Body that tilts a robot's tool ±120°. Datum: wrist centre, x to the tool, y along the tilt axis.

- Pivot: bearing 50 × 72 × 12, floating, at y 98–110; seal 55 × 68 × 8 inboard. The fixed wrist reaches y = 81.
- Far arm, a separate plate on y = −119: M10 at x 112, z ±24 and x 148, z ±32; 8 mm pins at x 103 and 150, reamed through plate and body together once both turn freely on the wrist.
- Tool reducer on x = 165: pilot 104 × 8, sixteen M5 on 121.
- Bearing tube at x 112: 54 across, flange 76 on y = 98, four M5 on 65. Idler pin: 16 × 14 at x 53.
- Gear cover on y = 110: radius 66 round the pivot, 52 round x 112; six M5.
- Inside: two mitre gears, 51 across, one on the bearing tube's axis and one on x, meeting at x 112.
- Grease nipple M6, 11 high, on z = −84 at x 141, y −5; M8 vent opposite, on z = 84. Hole for the tool axis's zero gauge: 6 mm, on z = −84 at x 157.
- Fixed neck behind the centre: half height 57 at 80 mm out, 68 at 140, 74 at 160. Fixed drum, radius 85, beyond y −60.

Peaks: 1,000 N m about y, 600 about x. Grease inside. 200 yearly.

Bearings, gears and grease meet in one hollow body, so it is sand cast in A356 round a core and milled from three sides; the holes for nipple, gauge and vent are drilled from below and above. The tool hangs on it at the end of the arm, which rules out iron.

Only the near arm is cast on, 25 mm thick. The far side stays open, so the body can be slid over the wrist before its plate is fitted.

The neck limits the shape. At 120° of tilt it comes within 60° of the x axis. The back of the bridge is therefore a wedge with a nose of 35 mm radius round x = 112, which leaves 112 × sin 60° − 35 − 57 ≈ 5 mm. On the far side the bridge starts at x = 89, 4 mm clear of the drum.

At the brief's y −5 the grease nipple would be too close to the neck. At 120° its tip, at x 139 and z −95, is 139 × sin 60° − 95 × cos 60° ≈ 73 mm from the neck's axis, and the neck's half height there is about 71.5 mm. That leaves little more than 1 mm between two rough castings, or half a degree of overtravel. The nipple therefore sits at y −30, where the underside curves up and puts its seat at z −83. The neck is 79 mm half wide there and curves away to 71.3 × √(1 − (30 / 79)²) ≈ 66 mm, which leaves 73 − 66 = 7 mm in height, or about 6 mm square to its surface. The vent's head is only 4.4 mm high and clears the neck by 5 mm, so it stays at y −5. The lead engineer is asked to correct the nipple's place in the brief.

The front wall is 18 mm thick where the reducer's flange is screwed on. The far wall is 35 mm, so the M10 holes end 7 mm short of the grease. The pivot's bearing slides in its 72.015 mm seat, with 1 mm of room behind it, because the far arm already locates the axis.

CAD program (CadQuery, mm):

```python
"""Yoke."""

import math
import cadquery as cq

DRAFT = 1.2
EDGE = 0.5
PITCH = {3: 0.5, 4: 0.7, 5: 0.8, 6: 1, 8: 1.25, 10: 1.5, 12: 1.75, 16: 2}
FIT_LEAD, SEAL_LEAD = (EDGE, 45), (1, 30)
DOWEL_D = 8
GAUGE_D, GAUGE_DEEP = 6, 7


class Screw:
    """A cap screw, and the thickness that it passes before its thread begins."""

    def __init__(self, d, length, grip):
        self.d, self.length, self.grip = d, length, grip

    @property
    def thread(self):
        return self.length - self.grip + 2 * PITCH[self.d]


class Gear:
    def __init__(self, module, teeth):
        self.module, self.teeth = module, teeth

    @property
    def radius(self):
        return self.module * self.teeth / 2


def even(count, start=0):
    return [start + 360 * k / count for k in range(count)]


FLANGE_REDUCER = dict(pilot=104, sunk=8, case_screw=Screw(5, 30, 20), case_circle=121, case_angles=even(16, 11.25))
FIRST_GEAR = Gear(2, 24)
IDLER_GEAR = Gear(2, 29)
SECOND_GEAR = Gear(2, 30)
IDLER_X = FIRST_GEAR.radius + IDLER_GEAR.radius
CROSS_CENTRES = IDLER_X + IDLER_GEAR.radius + SECOND_GEAR.radius
STUD_D = 16
STUD_SUNK = 14
TRUNNION_BEARING = dict(bore=50, outside=72, width=12)
# Within H7: the outer ring slides in, so that no press goes through the balls
SLIDING_SEAT = TRUNNION_BEARING["outside"] + 0.015
TRUNNION_SEAL = dict(shaft=55, outside=68, high=8)
SEAT_FLOAT = 1
DRUM_RADIUS = 85
CARTRIDGE_D, CARTRIDGE_Y, CARTRIDGE_FLANGE, CARTRIDGE_CIRCLE = 54, (38, 110), (76, 6), 65
CARTRIDGE_SCREW = Screw(5, 16, CARTRIDGE_FLANGE[1])
YOKE_FRONT, YOKE_NEAR, YOKE_FAR, YOKE_CHEEK, YOKE_SECTION, YOKE_NOSE = 165, 110, -119, 25, (150, 84), 35
OVAL_RADII = (66, 52)
OVAL_RIM = 14
SIDE_COVER_HIGH = 30
SIDE_COVER_SCREW = Screw(5, 35, SIDE_COVER_HIGH - 6)
CHEEK_THICK = 27
CHEEK_DOWEL_LENGTH = 40
CHEEK_SCREW = Screw(10, 35, CHEEK_THICK - 11)
NIPPLE, VENT, YOKE_WALL, YOKE_FAR_WALL = Screw(6, 6, 0), Screw(8, 10, 0), 25, 35


def facing(way, x=0, y=0, z=0):
    """A place on a face that looks along an axis."""
    normal = tuple((1 if way[0] == "+" else -1) * (way[1] == axis) for axis in "XYZ")
    return cq.Location(cq.Plane((x, y, z), (0, 0, 1) if way[1] == "X" else (1, 0, 0), normal))


def pos(x, y, z=0):
    return cq.Location((x, y, z))


def polar(radius, angle):
    return radius * math.cos(math.radians(angle)), radius * math.sin(math.radians(angle))


def circle_of(d, angles):
    return [pos(*polar(d / 2, angle)) for angle in angles]


def within(frame, spots):
    return [frame * spot for spot in spots]


FLANGE_SEAT, YOKE_SIDE, CHEEK_SEAT = facing("+X", YOKE_FRONT), facing("+Y", y=YOKE_NEAR), facing("-Y", y=YOKE_FAR)
CARTRIDGE_FLANGE_Y = YOKE_NEAR - CARTRIDGE_FLANGE[1] - 6
CARTRIDGE_SEAT = facing("+Y", CROSS_CENTRES, CARTRIDGE_FLANGE_Y)
CARTRIDGE_HOLES = circle_of(CARTRIDGE_CIRCLE, even(4, 45))
SIDE_COVER_HOLES = [
    pos(x, 0) * pos(*polar(radius - OVAL_RIM / 2, angle))
    for x, radius, angles in zip((0, CROSS_CENTRES), OVAL_RADII, ((-145, -80, 80, 145), (-75, 75)))
    for angle in angles
]
CHEEK_HOLES = [pos(x, way * y) for x, y in ((112, 24), (148, 32)) for way in (-1, 1)]
CHEEK_DOWELS = [pos(x, 0) for x in (103, 150)]
# The nipple stands aside, where the neck curves away from it at full tilt; the underside is 1 higher there
YOKE_NIPPLE = facing("-Z", 141, -30, 1 - YOKE_SECTION[1])
YOKE_GAUGE = facing("-Z", 157, 0, -YOKE_SECTION[1])
YOKE_VENT = facing("+Z", 141, -5, YOKE_SECTION[1])
IDLER_SEAT = YOKE_SIDE * pos(IDLER_X, 0)


def egg(workplane, large, small, centres):
    """Two circles on the X axis, and their tangents."""
    angle = math.degrees(math.acos((large - small) / centres))
    (ax, ay), (bx, by) = polar(large, angle), polar(small, angle)
    return (
        workplane.moveTo(ax, ay)
        .threePointArc((-large, 0), (ax, -ay))
        .lineTo(centres + bx, -by)
        .threePointArc((centres + small, 0), (centres + bx, by))
        .close()
    )


def parted(points, high):
    """A prism that narrows both ways from the parting at z = 0."""
    half = cq.Workplane("XY").polyline(points).close().extrude(high, taper=DRAFT)
    return half.union(half.mirror("XY"))


def spun(points):
    """A body of revolution about Z through (radius, z)."""
    return cq.Workplane("XZ").polyline(points).close().revolve(360, (0, 0, 0), (0, 1, 0))


def sink(body, spots, cutter):
    return body.cut(cq.Compound.makeCompound([cutter.val().moved(spot) for spot in spots]))


def point_of(d):
    return 0.3 * d


def tapped(body, spots, screw, through=0):
    """Threads for a screw: blind, or on a hole that goes through a wall of that thickness."""
    pitch = PITCH[screw.d]
    core = round(screw.d - pitch + 0.01, 1)
    thread = screw.thread
    depth = max(thread + 2 * pitch, through + 1)
    return sink(body, spots, spun([
        (0, 1), (0, -depth - point_of(core)), (core / 2, -depth), (core / 2, -thread),
        (screw.d / 2, -thread), (screw.d / 2, 1),
    ]))


def reamed(body, spots, depth, d=DOWEL_D):
    core = d - (0.2 if d < 13 else 0.5)
    return sink(body, spots, spun([
        (0, 1), (0, -depth - 1 - point_of(core)), (core / 2, -depth - 1), (core / 2, -depth),
        (d / 2, -depth), (d / 2, -EDGE), (d / 2 + EDGE, 0), (d / 2 + EDGE, 1),
    ]))


def gauge_seats(body, *spots):
    """Reamed in a jig, down to the drill's point."""
    core, radius = GAUGE_D - 0.2, GAUGE_D / 2
    return sink(body, spots, spun([
        (0, 1), (0, -GAUGE_DEEP - point_of(core)), (radius, -GAUGE_DEEP),
        (radius, -EDGE), (radius + EDGE, 0), (radius + EDGE, 1),
    ]))


def bored(body, at, d, depth, fit=True, lead=FIT_LEAD):
    """A round seat with a flat floor; a fit has a lead-in."""
    if not fit:
        return sink(body, [at], cq.Workplane("XY", origin=(0, 0, -depth)).circle(d / 2).extrude(depth + 1))
    width, angle = lead
    mouth, long = d / 2 + width, width / math.tan(math.radians(angle))
    return sink(body, [at], spun([(0, 1), (0, -depth), (d / 2, -depth), (d / 2, -long), (mouth, 0), (mouth, 1)]))


TRUNNION_BEARING_Y = YOKE_NEAR - TRUNNION_BEARING["width"]
TRUNNION_SEAL_Y = TRUNNION_BEARING_Y - SEAT_FLOAT - TRUNNION_SEAL["high"] - 0.5
YOKE_MIDDLE, YOKE_CORES = (YOKE_NEAR + YOKE_FAR) / 2, (CARTRIDGE_D - 8, 50)


def yoke_section(inset):
    return (
        cq.Workplane("YZ")
        .center(YOKE_MIDDLE, 0)
        .ellipse(*(radius - inset for radius in YOKE_SECTION))
        .extrude(YOKE_FRONT)
    )


def yoke_outside():
    """The origin is the wrist's centre. The bridge's back is a wedge, which passes the wrist's fixed neck at full tilt."""
    front, near, far = YOKE_FRONT + 5, YOKE_NEAR + 5, YOKE_FAR - 5
    cheek = YOKE_NEAR - YOKE_CHEEK
    behind = cq.Workplane(cq.Plane((CROSS_CENTRES + 300, YOKE_NEAR, 0), (-1, 0, 0), (0, -1, 0)))
    wedge = egg(behind, YOKE_NOSE + 234, YOKE_NOSE, 300).extrude(YOKE_NEAR - YOKE_FAR)
    oval = egg(cq.Workplane("XZ", origin=(0, YOKE_NEAR, 0)), *OVAL_RADII, CROSS_CENTRES).extrude(YOKE_CHEEK + 5)
    oval = oval.intersect(parted([(-80, cheek), (front + 10, cheek), (front + 10, near + 10), (-80, near + 10)], 100))
    # The corners between the cheek and the wedge
    corners = cq.selectors.BoxSelector(
        (CROSS_CENTRES - YOKE_NOSE - 5, cheek - 5, -60), (CROSS_CENTRES, YOKE_NEAR - 5, 60)
    )
    plan = [
        (-80, near), (-80, 30), (50, 30), (60, -10),
        (DRUM_RADIUS + 4, -45), (DRUM_RADIUS + 4, far), (front, far), (front, near),
    ]
    return yoke_section(0).intersect(wedge).union(oval).edges(corners).fillet(3).intersect(parted(plan, 100))


def yoke_room():
    """The bridge is hollow round the mitre gears, and cored for the bearing tube and for the tool reducer. Its far wall holds the far arm's screws."""
    back, front = CROSS_CENTRES - 13, YOKE_FRONT - 18
    near, far = CARTRIDGE_Y[0] - 2, YOKE_FAR + YOKE_FAR_WALL
    hollow = (
        cq.Sketch()
        .polygon([(back, -22), (front, -76), (front, 76), (back, 22), (back, -22)])
        .vertices()
        .fillet(8)
    )
    tube = cq.Workplane("XZ", origin=(CROSS_CENTRES, YOKE_NEAR + 10, 0)).circle(YOKE_CORES[0] / 2).extrude(YOKE_NEAR)
    reducer = cq.Workplane("YZ", origin=(front - 10, 0, 0)).circle(YOKE_CORES[1] / 2).extrude(YOKE_FRONT - front + 20)
    return (
        cq.Workplane("XZ", origin=(0, near, 0))
        .placeSketch(hollow)
        .extrude(near - far)
        .intersect(yoke_section(12))
        .union(tube)
        .union(reducer)
    )


yoke = yoke_outside().cut(yoke_room())
floor = TRUNNION_BEARING_Y - SEAT_FLOAT
yoke = bored(yoke, YOKE_SIDE, SLIDING_SEAT, YOKE_NEAR - floor)
yoke = bored(yoke, facing("+Y", y=floor), TRUNNION_SEAL["outside"], floor - TRUNNION_SEAL_Y)
yoke = bored(yoke, facing("+Y", y=TRUNNION_SEAL_Y), TRUNNION_SEAL["shaft"] + 5, YOKE_CHEEK - YOKE_NEAR + TRUNNION_SEAL_Y + 1, fit=False)
yoke = bored(yoke, YOKE_SIDE * pos(CROSS_CENTRES, 0), CARTRIDGE_FLANGE[0] + 2, YOKE_NEAR - CARTRIDGE_FLANGE_Y, fit=False)
yoke = bored(yoke, CARTRIDGE_SEAT, CARTRIDGE_D, CARTRIDGE_FLANGE_Y - 10)
yoke = tapped(yoke, within(CARTRIDGE_SEAT, CARTRIDGE_HOLES), CARTRIDGE_SCREW)
yoke = tapped(yoke, within(YOKE_SIDE, SIDE_COVER_HOLES), SIDE_COVER_SCREW)
yoke = bored(yoke, FLANGE_SEAT, FLANGE_REDUCER["pilot"], FLANGE_REDUCER["sunk"] + 1, lead=SEAL_LEAD)
yoke = bored(yoke, FLANGE_SEAT * pos(0, 0, -FLANGE_REDUCER["sunk"] - 1), 58, 12, fit=False)
case_holes = circle_of(FLANGE_REDUCER["case_circle"], FLANGE_REDUCER["case_angles"])
yoke = tapped(yoke, within(FLANGE_SEAT, case_holes), FLANGE_REDUCER["case_screw"])
yoke = tapped(yoke, within(CHEEK_SEAT, CHEEK_HOLES), CHEEK_SCREW)
yoke = reamed(yoke, within(CHEEK_SEAT, CHEEK_DOWELS), CHEEK_DOWEL_LENGTH - CHEEK_THICK + 1)
yoke = reamed(yoke, [IDLER_SEAT], STUD_SUNK + 1, STUD_D)
yoke = gauge_seats(yoke, YOKE_GAUGE)
for at, plug in ((YOKE_NIPPLE, NIPPLE), (YOKE_VENT, VENT)):
    yoke = tapped(yoke, [at], plug, YOKE_WALL)

result = yoke
```
